Under a delivery robot's cabinet there is a 57 mm gap through which a laser scanner looks out, and this part hides the deck at its bottom, 1,000 times a year. From the deck's top and the robot's centre: the scanner, 76 mm across, stands 10 ahead and sees from 21 mm up; four 48 x 36 mm posts stand 132 to each side, 152 ahead and behind; M4 nuts lie 85 to each side, 105 ahead and behind; a cable trunk rises 186 behind, between grommets of 25 mm bore, the upper hanging down to 53.5 mm; and an antenna puck with a lead, 28 mm across and 10 high, is stuck on top of this part, 62 left as seen from the front and 90 ahead. All round, the body's rim stands 22 mm inside a 420 x 470 mm plan with 68 mm corners and its long sides bowed out to a 2500 mm radius, above a foot 3 mm thick that lies on the deck.

The scanner must see over this part, so it stays low: its top is 12.5 mm above the deck, 8.5 under the scanner's view. The antenna puck, stuck straight onto that top, would reach 22.5 mm, 1.5 into the view, over about 15 degrees. So it has a seat 30 mm across, sunk 3 mm with the wall kept at 2.5, which brings the puck's top down to 19.5, 1.5 under the view. The seat's underside is still 7 mm above the deck. The part is a flat tray, upside down, in black ABS with 2.5 mm walls, injection moulded.

Its skirt stands on the body's foot, about 1 mm inside the rim, so the joint looks even. Four wells reach down to the deck and take the screws, whose heads lie sunk. Posts and scanner pass through openings with 0.5 to 1 mm of room all round, and the antenna's lead has a 6 mm hole.

The cable trunk would hang in full view, so a sleeve of 25 mm bore is moulded on and rises to 53 mm, just short of the upper grommet. With 2 mm walls it is 29 mm across at the top. At 196 mm from the scanner it hides about 9 degrees, straight behind.

The model, in FreeCAD:

```python
"""Slot cover. The origin is on the floor under the robot's centre, so the deck's top is at z = 216; ahead is -y, and left as seen from the front is -x."""

import math
import FreeCAD as App
import Part
from FreeCAD import Vector

HALF_W, HALF_D = 210, 235
CORNER_R, SIDE_R = 68, 2500
CORNER_Y = HALF_D - CORNER_R
SIDE_TURN = math.asin(CORNER_Y / (SIDE_R - CORNER_R))  # where a side runs into its corner
CORNER_X = HALF_W - SIDE_R + (SIDE_R - CORNER_R) * math.cos(SIDE_TURN)
WALL = 3  # thickness of the body's foot, on which the skirt stands
DRAFT, ROOT_R = 0.6, 0.75  # a pin's draft unless told (the wells and the sleeve have 1 degree), and the radius at the roots
CLEAR = {2: 2.4, 3: 3.4, 4: 4.5, 5: 5.5, 6: 6.6, 8: 9}  # clearance holes by screw size
DECK_Z = 213
DECK_T = 3
DECK_TOP = DECK_Z + DECK_T
POST_X = 132
POST_Y = 152
POST_W = 48
POST_D = 36
TRUNK_Y = 186
TRUNK_BORE = 25
LIDAR_Y = -10
LIDAR_D = 76
ANTENNA_AT = (-62, -90)
SEAT_D, SEAT_DEEP = 30, 3  # the antenna's seat, sunk to keep the puck under the scanner's view
SLOT_TOP, SLOT_T, SLOT_EDGE, SLOT_SCREWS = 228.5, 2.5, -23, (85, 105)
TIER_Z = (277, 604)
PLATE_T = 3
FLOOR_TOP = -1
POST_H = TIER_Z[0] + FLOOR_TOP - PLATE_T - DECK_TOP
UP, DOWN = Vector(0, 0, 1), Vector(0, 0, -1)


def pair(x, y):
    return [(x, y), (-x, y)]


def quad(x, y):
    return [*pair(x, -y), *pair(x, y)]


def outline(offset, z=0.0):
    """The plan, grown by offset, at height z."""
    r = CORNER_R + offset

    def corner(sx, sy, share):
        turn = SIDE_TURN + share * (math.pi / 2 - SIDE_TURN)
        return Vector(sx * (CORNER_X + r * math.cos(turn)), sy * (CORNER_Y + r * math.sin(turn)), z)

    def bend(sx, sy, shares):
        return Part.Arc(*[corner(sx, sy, s) for s in shares]).toShape()

    shares, edges = (0, 0.5, 1), []
    for s in (1, -1):
        edges.append(Part.Arc(corner(s, -s, 0), Vector(s * (HALF_W + offset), 0, z), corner(s, s, 0)).toShape())
        edges += [bend(s, s, shares), Part.LineSegment(corner(s, s, 1), corner(-s, s, 1)).toShape(), bend(-s, s, shares[::-1])]
    return Part.Wire(edges)


def lofted(profile):
    """A solid through the outlines of a profile, closed by a flat face at its first and its last."""
    return Part.makeLoft([outline(*row) for row in profile], True, True)


def drill(piece, d, places):
    """Upright through holes in a piece."""
    return piece.cut([Part.makeCylinder(d / 2, 1000, Vector(x, y, -500)) for x, y in places])


def pin(point, d, height, draft=DRAFT, direction=UP):
    """A drafted round boss, or the core pin of a hole: d across at the point, and wider towards its root."""
    return Part.makeCone(d / 2, d / 2 + height * math.tan(math.radians(draft)), height, point, direction)


def rooted(piece, solids, places, z):
    """Stands bosses on a wall of the piece, with round roots at height z."""
    piece = piece.fuse(solids)
    centres = [Vector(x, y, z) for x, y in places]
    roots = [e for e in piece.Edges if isinstance(e.Curve, Part.Circle) and any(e.Curve.Center.distanceToPoint(c) < 0.01 for c in centres)]
    return piece.makeFillet(ROOT_R, roots)


def window(x, y, z):
    """The opening for a post, with round corners."""
    w, d = POST_W + 1, POST_D + 1
    box = Part.makeBox(w, d, SLOT_T, Vector(x - w / 2, y - d / 2, z))
    return box.makeFillet(4.5, [e for e in box.Edges if e.BoundBox.ZLength > SLOT_T / 2])


under, foot = SLOT_TOP - SLOT_T, DECK_TOP + WALL
chimney = POST_H - (SLOT_TOP - DECK_TOP) - 4
body = lofted([(SLOT_EDGE, foot), (SLOT_EDGE - 0.2, SLOT_TOP)])
hollow = lofted([(SLOT_EDGE - SLOT_T, foot), (SLOT_EDGE - SLOT_T - 0.2, under)])
cover = body.cut(hollow)

screws = quad(*SLOT_SCREWS)
cover = rooted(cover, [pin(Vector(x, y, DECK_TOP), 13, under - DECK_TOP + 1, 1) for x, y in screws], screws, under)  # screw wells that stand on the deck
cover = cover.cut([pin(Vector(x, y, DECK_TOP + SLOT_T), 9, 12, 1) for x, y in screws])

cover = rooted(cover, [pin(Vector(*ANTENNA_AT, under - SEAT_DEEP), SEAT_D + 2 * SLOT_T, SEAT_DEEP + 1)], [ANTENNA_AT], under)  # the antenna's seat
cover = cover.cut(pin(Vector(*ANTENNA_AT, SLOT_TOP - SEAT_DEEP), SEAT_D, SEAT_DEEP + 1))

top = Vector(0, TRUNK_Y, SLOT_TOP + chimney)  # sleeve round the trunk, behind the lidar
cover = rooted(cover, [pin(top, TRUNK_BORE + 4, chimney + 1, 1, DOWN)], [(0, TRUNK_Y)], SLOT_TOP)
cover = cover.cut(pin(top, TRUNK_BORE, chimney + SLOT_T, 1, DOWN))

cover = cover.cut([window(x, y, under) for x, y in quad(POST_X, POST_Y)])
cover = cover.cut(Part.makeCylinder(LIDAR_D / 2 + 1, SLOT_T, Vector(0, LIDAR_Y, under)))
cover = drill(cover, CLEAR[4], screws)
cover = drill(cover, 6, [ANTENNA_AT])  # for the antenna's lead, through the seat's floor

result = cover
Part.show(result)
```
